Two small servo motors in a robot's forearm each drive a belt, and each needs a mount that lets the fitter tension it. This is that mount.

Take the motor's shaft as the origin, with z = 0 on its flange face and the shaft toward +z. x points roughly along the belt.
- Motor: 60 mm square, pilot 50 mm across and 3 high, four 5.5 mm holes on a 70 mm circle at 45°. It hangs below z = 0.
- Forearm: two machined pads, level with z = 0, each about 16 × 37 mm on top and centred near x = ±41. Their M5 threads are at (±40, ±11) with the motor in mid-travel. The opening between them gives the motor room to x = ±33, but in one leg only to x = −32.3.
- The pulley's rim starts at z = 14; screw heads must stay below it.

The motor must shift 2.5 mm either way along x. It peaks at 3.8 N m on a pulley of at least 19.1 mm pitch radius. The place is dry and covered. That makes 1,600 a year.

Pads and motor flange share the plane z = 0, so one flat plate can lie on the pads and carry the motor under it. I laser-cut it from 5 mm mild steel, tap it in a jig and zinc-plate it.

The plate is 102 × 60 mm with its corners cut off. A 50.4 mm hole takes the motor's pilot. Four M5 threads on the 70 mm circle let the motor be screwed on from its own side, at the bench.

Four slots over the pads' threads are 5.5 mm wide, with 5 mm between the centres of their ends, which gives the plate its 2.5 mm either way. The motor's side is 30 mm from the shaft, so it needs room to x = −32.5; in one leg the forearm stands at −32.3, which would stop it 0.2 mm short of full travel. No shape of the plate can cure that, so I've asked the forearm's designer to make the opening 1 mm longer at that end, to x = −33.3. That leaves 0.8 mm beside the motor. A hardened washer bridges each slot. Plate, 1 mm washer and M5 head reach z = 11, so they pass under the pulley's rim.

The belt pulls with 3.8/0.0191 = 199 N at peak, plus its tension. Four screws at 8.5 kN hold 4 × 8.5 × 0.15 = 5.1 kN by friction, so the setting can't creep.

The part in build123d (millimetres):

```python
"""Motor slide."""

import math
from typing import NamedTuple
from build123d import *

DRILL_POINT = 140
PITCH = {3: 0.5, 4: 0.7, 5: 0.8, 6: 1, 8: 1.25, 10: 1.5, 12: 1.75, 16: 1.5}  # M16 x 1.5: cable glands, EN 60423
CLEARANCE = {3: 3.4, 4: 4.5, 5: 5.5, 6: 6.6, 8: 9, 10: 11, 12: 13.5}
WAY = {"+x": (1, 0, 0), "-x": (-1, 0, 0), "+y": (0, 1, 0), "-y": (0, -1, 0), "+z": (0, 0, 1), "-z": (0, 0, -1)}


class Holes(NamedTuple):
    """Like holes in the face that looks toward `face` and lies `at` that coordinate."""

    face: str
    at: float
    spots: list  # the other two coordinates, in the order x, y, z
    d: float
    depth: float
    kind: str = "drill"  # drill, tap, ream, or bore: flat-bottomed
    through: bool = False
    counterbore: tuple = ()  # diameter, depth
    countersink: float = 0


def circle_of(pcd, angles, centre=(0, 0), first=0):
    """Spots on a pitch circle; `angles` is a list, or a number of even steps."""
    angles = [first + 360 * k / angles for k in range(angles)] if isinstance(angles, int) else angles
    return [(centre[0] + pcd / 2 * math.cos(math.radians(a)), centre[1] + pcd / 2 * math.sin(math.radians(a))) for a in angles]


def corners_of(u0, u1, v0, v1, *radius):
    return [(u0, v0, *radius), (u1, v0, *radius), (u1, v1, *radius), (u0, v1, *radius)]


class Frame(NamedTuple):
    square: float
    notch: float
    flange: float
    corner_d: float
    pilot_d: float
    pilot: float
    pcd: float
    screw: int
    shaft_d: float
    shoulder: float
    shaft: float
    key: tuple  # DIN 6885: width, height, length, depth in the shaft
    end_screw: int
    rotor_d: float
    brake: float
    encoder: float


FRAME_60 = Frame(60, 11, 6, 80, 50, 3, 70, 5, 14, 6, 26, (5, 5, 16, 3), 5, 30, 34, 24)
SLIDE_T = 5
SLIDE_TRAVEL = 5
SLIDE_OUTLINE = [(s * u, s * v, 3) for s in (1, -1) for u, v in ((32, -30), (51, -18), (51, 18), (32, 30))]
SLIDE_SLOTS = corners_of(-40, 40, -11, 11)
SLIDE_HOLES = Holes("+z", SLIDE_T, circle_of(FRAME_60.pcd, 4, first=45), 5, SLIDE_T, "tap", True)


def plane(axis, at):
    """The sketch plane square to an axis; its coordinates are the other two, in the order x, y, z."""
    return {"x": Plane.YZ.offset(at), "y": Plane.XZ.offset(-at), "z": Plane.XY.offset(at)}[axis]


def outline(corners, inset=0):
    """A sketch through (u, v) or (u, v, radius), optionally moved in all round."""
    points = [Vector(c[:2]) for c in corners]
    if sum(a.cross(b).Z for a, b in zip(points, points[1:] + points[:1])) < 0:
        return outline(corners[::-1], inset)
    turns = []
    for k, corner in enumerate(corners):
        come, go = (points[k] - points[k - 1]).normalized(), (points[(k + 1) % len(points)] - points[k]).normalized()
        half = math.atan2(come.cross(go).Z, come.dot(go)) / 2
        inward = Vector(0, 0, 1).cross(come + go).normalized()
        tip = points[k] + inward * (inset / math.cos(half))
        radius = max(corner[2] - inset * math.copysign(1, half), min(corner[2], 3)) if len(corner) > 2 else 0
        reach = radius * abs(math.tan(half))
        turns.append((tip - come * reach, tip + inward * math.copysign(radius / math.cos(half) - radius, half), tip + go * reach))
    edges = []
    for before, arc in zip(turns[-1:] + turns, turns):
        edges.append(Edge.make_line(before[2], arc[0]))
        if arc[0] != arc[2]:
            edges.append(Edge.make_three_point_arc(*arc))
    return Face(Wire(edges))


def places(holes, lift=0):
    """The mouth of each hole, z pointing out of it."""
    mouths = [plane(holes.face[1], holes.at).from_local_coords(spot) for spot in holes.spots]
    return [Plane(mouth, (0, 1, 0) if holes.face[1] == "x" else (1, 0, 0), WAY[holes.face]).offset(lift).location for mouth in mouths]


def pilot_drill(holes):
    """Diameter and full depth of the drill that goes first."""
    if holes.kind == "tap":
        return round((holes.d - PITCH[holes.d]) * 20) / 20, holes.depth + (0 if holes.through else 3 * PITCH[holes.d])
    if holes.kind == "ream":
        return holes.d - 0.25, holes.depth + (0 if holes.through else 1.5)
    return holes.d, holes.depth


def drill(*patterns):
    """Cuts patterns of holes, each with its counterbore or countersink and its drill point."""
    cutters = []
    for holes in patterns:
        r, (core, deep) = holes.d / 2, pilot_drill(holes)
        mouth = [(r, 0.5)]
        if holes.counterbore:
            wide, low = holes.counterbore
            mouth = [(wide / 2, 0.5), (wide / 2, -low), (r, -low)]
        elif holes.countersink:
            mouth = [(holes.countersink / 2 + 0.5, 0.5), (r, r - holes.countersink / 2)]
        if holes.through:
            floor = [(r, -holes.depth - 0.5), (0, -holes.depth - 0.5)]
        elif holes.kind == "bore":
            floor = [(r, -holes.depth), (0, -holes.depth)]
        else:
            step = [(r, -holes.depth), (core / 2, -holes.depth)] if core < holes.d else []
            floor = [*step, (core / 2, -deep), (0, -deep - core / 2 / math.tan(math.radians(DRILL_POINT / 2)))]
        cutter = Solid.revolve(Plane.XZ * outline([(0, 0.5), *mouth, *floor]), 360, Axis.Z)
        cutters += [place * cutter for place in places(holes)]
    add(cutters, mode=Mode.SUBTRACT)


with BuildPart() as slide:
    with BuildSketch():
        add(outline(SLIDE_OUTLINE))
        Circle(FRAME_60.pilot_d / 2 + 0.2, mode=Mode.SUBTRACT)
        with Locations(SLIDE_SLOTS):
            SlotCenterToCenter(SLIDE_TRAVEL, CLEARANCE[5], mode=Mode.SUBTRACT)
    extrude(amount=SLIDE_T)
    drill(SLIDE_HOLES)

result = slide.part
```
